To the right of the lid, our benchtop centrifuge has a cooling bay closed by a steel deck. The bay needs a cover that continues the lid's shape. Staff will rest a hand on it and wipe it with water and ethanol.

Datum: rotor axis, x right, y back; heights from the deck's top, in mm.

- Lid: its edge is at x 284 and swings up past this part. Its top line is 41 high at y 310, 40 at y 0, 32 at y −225 and 13 at y −310.
- Outer limits: x 460, y −310 to 305.
- Front cover: its top is 4.2 high, forward of y −286.
- Deck: 4.5 holes at (305, −274) and (380, −274), for 4.2 tapping screws from below.
- Back plate: outer face at y 299, with an M4 thread behind it at x 373, 11 below the deck's top.

No screws may show from above or in front. Plan for 2,500 a year.

The cover has to follow a curved lid line, carry a hand and hide its screws. At 2,500 a year a mould is justified, so it is injection-moulded in flame-retardant ABS with a 4 mm wall. Ethanol wiping should be tested on a moulded sample.

The side next to the lid starts at x 286, a 2 mm gap. All sides have 1° of draft. The rim stays 6 mm above the deck, which clears the front cover by 1.8 mm.

A rim in the air would let the top sag under a hand, so three hollow legs stand on the deck, at the two back corners and the right front. Two bosses along the front do the same and take the screws from below. Legs and bosses are cored, because solid ones would leave sink marks on top.

At the back, a 42 mm wide tab hangs down over the back plate for the M4 screw. Its hole lies across the mould's opening direction, so it needs one slide. A shallow channel sets the screw head back, but an M4 button head still reaches y 304. With the channel running on up through the wall above, 2 mm of the head would show from straight above, and even a plain wall, at y 303, would leave 1 mm in view. So the channel ends at the rim, under a lip 18 mm wide and 4 mm high that reaches back to y 304.5, 0.5 mm past the head. The lip's underside is level with the rim, where the mould parts, so it needs no second slide.

The part in FreeCAD (millimetres):

```python
"""Side cover. Heights count from the bench, so the deck's top is at z 290."""

import FreeCAD as App
import Part
from FreeCAD import Vector
from math import hypot, radians, sin, tan

AFT = Vector(0, 1, 0)
EAST = Vector(1, 0, 0)
SEAM = 285
RIGHT = 460
BACK = 303
WALL, DRAFT, EDGE_R, GAP = 4, 1, 2, 2
INSIDE_R, ROOT_R = WALL / 2, WALL / 4  # inside the covers: where walls meet, and at the roots of the side cover's legs
RIM_Z, WING_FRONT = 296, -305
WING = [(310, 331), (0, 330), (-225, 322), (-310, 303)]  # y, z along the lid's wings and the side cover
TAB_X, TAB_W, TAB_Z, CHANNEL_W = 373, 42, 274, 18
LIP_Y, LIP_H = 304.5, 4  # the lip over the tab's screw: how far back it reaches, and its height
SIDE_LEGS, SIDE_COVER_SCREWS = [(427, -240), (305, 274), (427, 274)], [(305, -274), (380, -274)]
DECK_Z = 290
TOP_ROW_Z = 279  # height of the M4 thread behind the back plate
TAB_SCREW = (TAB_X, TOP_ROW_Z)


def drafted(x0, x1, y0, y1, z, height, angle):
    """A block that starts at z and narrows toward its far end; a negative height goes down."""
    length = abs(height)
    inset = length * tan(radians(angle))
    block = Part.makeWedge(x0, 0, -y1, inset - y1, x0 + inset, x1, length, -y0, -y0 - inset, x1 - inset)
    block.rotate(Vector(0, 0, 0), EAST, 90)
    if height < 0:
        block.rotate(Vector(0, (y0 + y1) / 2, 0), EAST, 180)
    return block.translated(Vector(0, 0, z))


def side_view(line, x, sunk):
    y0, y1 = line[0][0], line[-1][0]
    points = [Vector(x, y, z - sunk) for y, z in line]
    back = Part.Arc(*points[:3]).toShape()
    # the front arc leaves the back one tangentially; its middle lies halfway between tangent and chord
    chord = points[3] - points[2]
    along = Vector(chord).normalize()
    way = (back.tangentAt(back.LastParameter) + along).normalize()
    middle = points[2] + way * (chord.Length / (2 * way.dot(along)))
    front = Part.Arc(points[2], middle, points[3]).toShape()
    rest = Part.makePolygon([points[3], Vector(x, y1, RIM_Z - 20), Vector(x, y0, RIM_Z - 20), points[0]])
    return Part.Wire([back, front] + rest.Edges)


def skirt(x0, x1, y0, inset, y1=BACK):
    return drafted(x0 + inset, x1 - inset, y0 + inset, y1 - inset, RIM_Z - inset, 70, DRAFT)


def wing_body(x0, x1, inset):
    body = Part.Face(side_view(WING, x0 - 1, inset)).extrude(EAST * (x1 - x0 + 2))
    body = body.common(skirt(x0, x1, WING_FRONT, inset))
    if inset:
        return body.makeFillet(INSIDE_R, [e for e in body.Edges if e.BoundBox.ZMax > RIM_Z])
    return body.makeFillet(EDGE_R, [e for e in body.Edges if e.BoundBox.ZMin > RIM_Z + 1])


def top_of(body, x, y):
    line = Part.makeLine(Vector(x, y, 0), Vector(x, y, 400))
    return max(v.Z for v in line.common(body).Vertexes)


def boss(d, hole, x, y, z0, z1):
    """A cored boss that stands on z0 and widens toward its root at z1."""
    height = z1 - z0
    lean = height * sin(radians(0.6))
    foot = Vector(x, y, z0)
    core = Part.makeCone(hole / 2, hole / 2 - lean, height, foot)
    return Part.makeCone(d / 2, d / 2 + lean, height, foot).cut(core)


def tab_hole(length):
    return Part.makeCylinder(4.5 / 2, length, Vector(TAB_X, BACK - WALL - 0.5, TAB_SCREW[1]), AFT)


outside = wing_body(SEAM + GAP / 2, RIGHT, 0)
cover = outside.cut(wing_body(SEAM + GAP / 2, RIGHT, WALL))
cover = cover.fuse(drafted(TAB_X - TAB_W / 2, TAB_X + TAB_W / 2, BACK - WALL + 0.07, BACK, RIM_Z, TAB_Z - RIM_Z, 0.5))
channel = TAB_X - CHANNEL_W / 2, TAB_X + CHANNEL_W / 2
cover = cover.cut(drafted(*channel, BACK - 1, BACK + 1, RIM_Z, -40, -DRAFT))  # the shallow channel over the screw
cover = cover.fuse(drafted(*channel, BACK - 1, LIP_Y, RIM_Z, LIP_H, DRAFT))  # the lip that hides the screw from above
cover = cover.cut(tab_hole(2 * WALL))
for d, hole, points in ((16, 11, SIDE_LEGS), (9, 3.4, SIDE_COVER_SCREWS)):  # legs that stand on the deck, and bosses for screws from under it
    cover = cover.fuse([boss(d, hole, x, y, DECK_Z, top_of(outside, x, y) - WALL + 1.5) for x, y in points])
    roots = [
        e for e in cover.Edges
        if e.BoundBox.ZMin > RIM_Z
        and any(hypot(e.CenterOfMass.x - x, e.CenterOfMass.y - y) < d / 2 + 1 for x, y in points)
    ]
    cover = cover.makeFillet(ROOT_R, roots)

result = cover
Part.show(result)
```
